Rear right corner of a rover's hull; it also carries that wheel's drive. Datum: floor plate's top, rover's centre; x forward, y left, z up, mm.

- Outer faces: x -136, y -116. Lid at z 48.
- Floor: M4 screws at (-128, -108), (-16, -108); 3 mm pins, 5 high, at (-117, -109), (-66, -109). Lid: M4 at (-128, -108).
- Bay wall: ends at y -82, with a 3 wide, 4 long tongue at x -131.
- Front side wall: ends at x -8.85, with a 3.6 wide, 4.3 deep groove at y -111.
- Motor: 36.8 diameter, axis x -85.5, z 24, inserted from outside.
- Drive flange: at y -155, M3 screws at (x, z) (-74.1, 4.3), (-74.1, 43.7), (-119.5, 24). Its skirt, 62.6 bore about x -92.5, z 24, reaches in to y -137.5.
- Two 1.8 motor leads pass x -44, y -104, z 36.
- Load: 540 N upward at x -92.5, y -170.
- 100 a year.

The wheel's load acts 54 mm outside the hull, so the block is a wall with a pod growing from it. Printing both in one piece of ASA avoids a bolted joint where the moment is highest. It prints as it stands, so the layers run along the pod; the pod and its bore need supports.

The pod is 47 mm across, to fit inside the skirt, and its 37.8 mm bore clears the motor by 0.5 mm all round. Bending at the wall is 540 x 54 / 5,930 mm³ = 4.9 MPa. Behind the pod the wall is 13.5 mm thick; further forward it thins to 6 mm.

Three lugs at the pod's end take M3 inserts, and their tips centre the skirt with 0.3 mm of play. One floor pin enters a round hole and the other a slot, which allows for shrinkage. The seam's tongue is pointed below, so it finds its groove as the block is lowered. A slotted clip holds the leads one above the other.

The model, in FreeCAD:

```python
"""Rear right block."""

import math
import FreeCAD as App
import Part
from FreeCAD import Vector

WHEELBASE = 185
TRACK = 340
INSERT_HOLE = {2.5: 3.5, 3: 4, 4: 5}
INSERT_L = {2.5: 4, 3: 5, 4: 8}
DOWEL_HOLE, DOWEL_FLOAT, DOWEL_DEPTH = 3.2, 1.4, 6  # their holes and slots in the prints
GAP = 0.3  # between printed pieces
LEAD_IN = 0.5
REAR = 136
BODY_W = 232
WALL_H = 48
WALL_T = 6
CORNER_R = 4
SIDE, MID_H = BODY_W / 2, WALL_H / 2
SCREW_INSET, POST_D, PARTITION_T = 8, 11, 4
POST_Y = SIDE - SCREW_INSET
SIDE_T, POD_WALL_X = SCREW_INSET + POST_D / 2, 61  # from pod to corner the side wall is thick, and takes the wheel's moment
MOTOR_WIRE_D, CLIP_X, CLIP_Y, CLIP_H, CLIP_T = 1.8, 44, 104, 36, 4  # clips for the motor leads
CLIP_SLOT, CLIP_MOUTH, CLIP_REACH = MOTOR_WIRE_D + GAP, MOTOR_WIRE_D - 0.1, 5  # the finger is stiff, and a lead's insulation gives
SEAM_X, SEAM_CHAMFER = -9, 0.6
TONGUE_W, TONGUE_L, JOINT_W, JOINT_L = 3, 4, 10, 8
SEAM_POST_X = SEAM_X - 7
BAY_Y = -28
BAY_W = 100
BAY_RIGHT = BAY_Y - BAY_W / 2 - PARTITION_T
BLOCK_DOWELS = [(117, 109), (66, 109)]
GEARBOX_D = 36.8
SHAFT_OFFSET = 7
POD_D, MOTOR_BORE = 47, GEARBOX_D + 1
POD_END, POD_PCD, LUG_W, LUG_T, LUG_ANGLES = -15, 54, 8, 8, (47, 180, -47)  # three lugs carry the housing
POD_SCREWS = [(POD_PCD / 2 * math.cos(a), POD_PCD / 2 * math.sin(a)) for a in map(math.radians, LUG_ANGLES)]
UP, DOWN = Vector(0, 0, 1), Vector(0, 0, -1)


def slot_wire(x0, x1, d, z):
    """The outline of a slot along x, between the centres of its ends."""
    r = d / 2
    return Part.Wire([
        Part.LineSegment(Vector(x0, -r, z), Vector(x1, -r, z)).toShape(),
        Part.Arc(Vector(x1, -r, z), Vector(x1 + r, 0, z), Vector(x1, r, z)).toShape(),
        Part.LineSegment(Vector(x1, r, z), Vector(x0, r, z)).toShape(),
        Part.Arc(Vector(x0, r, z), Vector(x0 - r, 0, z), Vector(x0, -r, z)).toShape(),
    ])


def bore(d, depth):
    """A blind hole down from z = 0, with a lead-in."""
    hole = Part.makeCylinder(d / 2, depth, Vector(0, 0, -depth))
    return hole.fuse(Part.makeCone(d / 2, d / 2 + LEAD_IN, LEAD_IN, Vector(0, 0, -LEAD_IN)))


def insert_hole(d, mouth, into):
    """The hole for a heat-set insert, with room for melt under it."""
    return Part.makeCylinder(INSERT_HOLE[d] / 2, INSERT_L[d] + 1.5, mouth, into)


def dowel_holes(hole, slot):
    """A hole and a slot that points at it, up from z = 0, each with a lead-in."""
    along = math.degrees(math.atan2(slot[1] - hole[1], slot[0] - hole[0]))
    wide, half = DOWEL_HOLE + 2 * LEAD_IN, DOWEL_FLOAT / 2
    round_hole = Part.makeCylinder(DOWEL_HOLE / 2, DOWEL_DEPTH).fuse(
        Part.makeCone(wide / 2, DOWEL_HOLE / 2, LEAD_IN))
    long_hole = Part.Face(slot_wire(-half, half, DOWEL_HOLE, 0)).extrude(Vector(0, 0, DOWEL_DEPTH))
    lead_in = Part.makeLoft([slot_wire(-half, half, wide, 0), slot_wire(-half, half, DOWEL_HOLE, LEAD_IN)], True, True)
    long_hole = long_hole.fuse(lead_in).rotated(Vector(0, 0, 0), UP, along)
    return [round_hole.translated(Vector(*hole, 0)), long_hole.translated(Vector(*slot, 0))]


def tongue():
    """A tongue along x, half of it in its wall; its lower end is pointed, to find the groove."""
    key = Part.makeBox(2 * TONGUE_L, TONGUE_W, WALL_H, Vector(-TONGUE_L, -TONGUE_W / 2, 0))
    return key.makeChamfer(1, [e for e in key.Edges if e.BoundBox.ZMax < 0.01])


reach = -BAY_RIGHT + GAP

tip, seam = REAR, -SEAM_X + GAP / 2
posts = [(tip - SCREW_INSET, POST_Y), (-SEAM_POST_X, POST_Y)]
groove_w, groove_l, inner, thin, post_end = TONGUE_W + 2 * GAP, TONGUE_L + GAP, SIDE - SIDE_T, SIDE - WALL_T, posts[1][0] + POST_D / 2
groove_x = tip - JOINT_W / 2
axle = App.Placement(Vector(WHEELBASE / 2, TRACK / 2, MID_H),
                     App.Rotation(Vector(-1, 0, 0), Vector(0, 0, 1), Vector(0, 1, 0))).toMatrix()
wall_in, wall_out = inner - TRACK / 2, SIDE - TRACK / 2

# Side wall and end wall, with the groove in the end wall's joint
outline = [
    (seam, inner), (post_end, inner), (post_end, thin), (POD_WALL_X, thin), (POD_WALL_X, inner),
    (tip - WALL_T, inner), (tip - WALL_T, reach + JOINT_L), (tip - JOINT_W, reach + JOINT_L), (tip - JOINT_W, reach),
    (groove_x - groove_w / 2, reach), (groove_x - groove_w / 2, reach + groove_l),
    (groove_x + groove_w / 2, reach + groove_l), (groove_x + groove_w / 2, reach),
    (tip - SEAM_CHAMFER, reach), (tip, reach + SEAM_CHAMFER), (tip, SIDE),
    (seam + SEAM_CHAMFER, SIDE), (seam, SIDE - SEAM_CHAMFER),
]
wall = Part.Face(Part.makePolygon([Vector(x, y, 0) for x, y in outline + outline[:1]])).extrude(Vector(0, 0, WALL_H))
rounded = [Vector(x, y, MID_H) for x, y in ((tip, SIDE), (tip - WALL_T, inner), (post_end, thin), (POD_WALL_X, thin))]
wall = wall.makeFillet(CORNER_R, [e for e in wall.Edges if any(e.CenterOfMass.distanceToPoint(p) < 0.01 for p in rounded)])
key = tongue().translated(Vector(seam, SIDE - JOINT_W / 2, 0))

# Clip: the two motor leads snap in through its narrow mouth, one over the other
finger, top, knee = CLIP_Y - CLIP_REACH, CLIP_H + 4, CLIP_H - 4
profile = [
    (thin, knee - (thin - finger)), (thin, top),
    (CLIP_Y + CLIP_MOUTH / 2 + LEAD_IN, top), (CLIP_Y + CLIP_MOUTH / 2, top - LEAD_IN),
    (CLIP_Y + CLIP_MOUTH / 2, CLIP_H + CLIP_SLOT), (CLIP_Y + CLIP_SLOT / 2, CLIP_H + CLIP_SLOT),
    (CLIP_Y + CLIP_SLOT / 2, CLIP_H - CLIP_SLOT), (CLIP_Y - CLIP_SLOT / 2, CLIP_H - CLIP_SLOT),
    (CLIP_Y - CLIP_SLOT / 2, CLIP_H + CLIP_SLOT), (CLIP_Y - CLIP_MOUTH / 2, CLIP_H + CLIP_SLOT),
    (CLIP_Y - CLIP_MOUTH / 2, top - LEAD_IN), (CLIP_Y - CLIP_MOUTH / 2 - LEAD_IN, top),
    (finger, top), (finger, knee),
]
clip = Part.Face(Part.makePolygon([Vector(CLIP_X - CLIP_T / 2, y, z) for y, z in profile + profile[:1]]))
clip = clip.extrude(Vector(CLIP_T, 0, 0))

# Pod, on the motor's centre
pod = Part.makeCylinder(POD_D / 2, POD_END - wall_out, Vector(SHAFT_OFFSET, 0, wall_out))
# Its lugs, whose tips centre the housing's skirt, and the bore that the motor slides into from outside
lug = Part.Face(slot_wire(0, POD_PCD / 2, LUG_W, POD_END - LUG_T)).extrude(Vector(0, 0, LUG_T))
pod = pod.multiFuse([lug.rotated(Vector(0, 0, 0), UP, angle) for angle in LUG_ANGLES])
corner = wall.multiFuse([key, clip, pod.transformed(axle)]).removeSplitter()

motor_bore = bore(MOTOR_BORE, POD_END - wall_in).translated(Vector(SHAFT_OFFSET, 0, POD_END))
holes = [motor_bore.transformed(axle)]
holes += [insert_hole(3, Vector(x, y, POD_END), DOWN).transformed(axle) for x, y in POD_SCREWS]
holes += [insert_hole(4, Vector(x, y, 0), UP) for x, y in posts]
holes += [insert_hole(4, Vector(x, y, WALL_H), DOWN) for x, y in posts[:1]]
holes += dowel_holes(*BLOCK_DOWELS)
for hole in holes:
    corner = corner.cut(hole)

# To the rear right
result = corner.removeSplitter().rotated(Vector(0, 0, 0), UP, 180)
Part.show(result)
```
